- One sheet of a 42 mm long stator core for a ten-pole servo motor with twelve wound teeth. 7.2 million sheets a year.
- Datum: motor axis. The rotor inside is 41.6 mm in diameter; the aluminium housing's bore is 73.97 to 74.00 mm and is shrunk on.
- Gap field: 1.1 T peak fundamental, at up to 500 Hz. Torque 8.4 N m peak.
- Each tooth takes 39 turns of 0.82 mm wire over 0.2 mm slot lining. A winding needle needs a 2 mm lane down the middle of each slot.
- End insulators locate on 1.85 mm pegs at 34.4 mm radius, at 15° and 165°.
- A 4 mm pin through the housing, centred 9.3 mm to the side of the axis, reaches in to 34.6 mm above it.
- The housing must still grip at 110 °C.

At 500 Hz eddy losses call for thin sheet, so I take M270-35A at 0.35 mm, stamped in a progressive die. A closed ring avoids joining separate teeth.

The bore is 42.4 mm, which leaves 0.4 mm to the rotor. Over one 11.1 mm tooth pitch the field averages 0.81 T, so a 5.8 mm tooth carries about 0.81 × 11.1 / 5.8 = 1.55 T. Half of that flux returns through the rim, 3.0 mm thick behind the slots, at about 1.5 T.

Parallel teeth leave 32 mm² for each coil beside the lane. The slot opens 2.4 mm wide for the needle.

The rim is 74.09 to 74.13 mm across, at least 0.09 mm tight, and holds to about 127 °C. A notch behind one tooth takes the pin. Three 2 mm holes align the stack, and two of them then take the insulators' pegs.

CAD program (FreeCAD, mm):

```python
"""Stator lamination."""

import FreeCAD as App
import Part
from FreeCAD import Vector
from math import cos, radians, sin, tan

BORE_D = 74
PIN_D = 4
PIN_X = 9.3
PIN_FLOOR = 34.6
SLOTS = 12
SHEET = 0.35
STATOR_D, STATOR_BORE = BORE_D + 0.09, 42.4  # shrink fit
TOOTH_W, TOOTH_TIP, TOOTH_ROOT, SLOT_OPENING = 5.8, 22.4, 32.85, 2.4
HALF_SLOT = 180 / SLOTS
PEG_R, PEG_HOLE, PEG_ANGLES = 34.4, 2, (15, 165, 285)  # for the stacking pins; the first two then take the insulators' pegs
FILM = 0.2


def polar(r, angle):
    return r * cos(radians(angle)), r * sin(radians(angle))


def turned(point, angle):
    c, s = polar(1, angle)
    return point[0] * c - point[1] * s, point[0] * s + point[1] * c


def lean(height, angle):
    return height * tan(radians(angle))


def polygon(points):
    """Outline through (x, y), or (x, y, fillet)."""
    corners = [Vector(p[0], p[1], 0) for p in points]
    turns = []
    for i, p in enumerate(points):
        corner = corners[i]
        if len(p) == 2:
            turns.append([corner])
            continue
        r = p[2]
        back = (corners[i - 1] - corner).normalize()
        ahead = (corners[(i + 1) % len(corners)] - corner).normalize()
        half = back.getAngle(ahead) / 2
        middle = corner + (back + ahead).normalize() * (r / sin(half) - r)
        turns.append([corner + back * (r / tan(half)), middle, corner + ahead * (r / tan(half))])
    edges = []
    for i, turn in enumerate(turns):
        edges.append(Part.LineSegment(turns[i - 1][-1], turn[0]).toShape())
        if len(turn) == 3:
            edges.append(Part.Arc(*turn).toShape())
    return Part.Face(Part.Wire(edges))


def mirrored(half):
    """The points of a right half, and their images in the left."""
    return [*half, *[(-p[0], *p[1:]) for p in reversed(half)]]


def beside_lane(u, off):
    """How far from its tooth's middle, at u along the tooth, a point lies that is so far off the slot's middle."""
    return lean(u, HALF_SLOT) - off / cos(radians(HALF_SLOT))


def slot_corners(inset=0):
    """Lip, tip, root and floor of the slot that lies on +x, on its lower side, so far clear of the iron."""
    tip, root, flank = TOOTH_TIP + inset, TOOTH_ROOT - inset, TOOTH_W / 2 + inset
    return [turned(p, -HALF_SLOT) for p in ((tip, beside_lane(tip, SLOT_OPENING / 2)), (tip, flank), (root, flank), (root, beside_lane(root, 0)))]


def slot_points():
    """A slot with its opening, which runs on into the bore."""
    lip, tip, root, floor = slot_corners()
    lower = [(STATOR_BORE / 2 - 1.5, -SLOT_OPENING / 2), (*lip, 0.3), (*tip, 2 * FILM), (*root, 2 * FILM)]
    return [*lower, (*floor, 2 * FILM), *[(p[0], -p[1], *p[2:]) for p in reversed(lower)]]


def pin_notch():
    return [(x - PIN_X, *rest) for x, *rest in mirrored([(PIN_D / 2, PIN_FLOOR - 0.1, 0.3), (PIN_D / 2, STATOR_D / 2)])]


# One closed ring with a bonding varnish, needle wound; the winding is sized for the needle's lane
lamination = Part.makeCylinder(STATOR_D / 2, SHEET)
lamination = lamination.cut(Part.makeCylinder(STATOR_BORE / 2, SHEET))

slot = polygon(slot_points()).extrude(Vector(0, 0, SHEET))
cutters = [slot.rotated(Vector(0, 0, 0), Vector(0, 0, 1), i * 360 / SLOTS) for i in range(SLOTS)]
cutters += [Part.makeCylinder(PEG_HOLE / 2, SHEET, Vector(*polar(PEG_R, a), 0)) for a in PEG_ANGLES]
cutters.append(polygon(pin_notch()).extrude(Vector(0, 0, SHEET)))
lamination = lamination.cut(cutters)

result = lamination
Part.show(result)
```
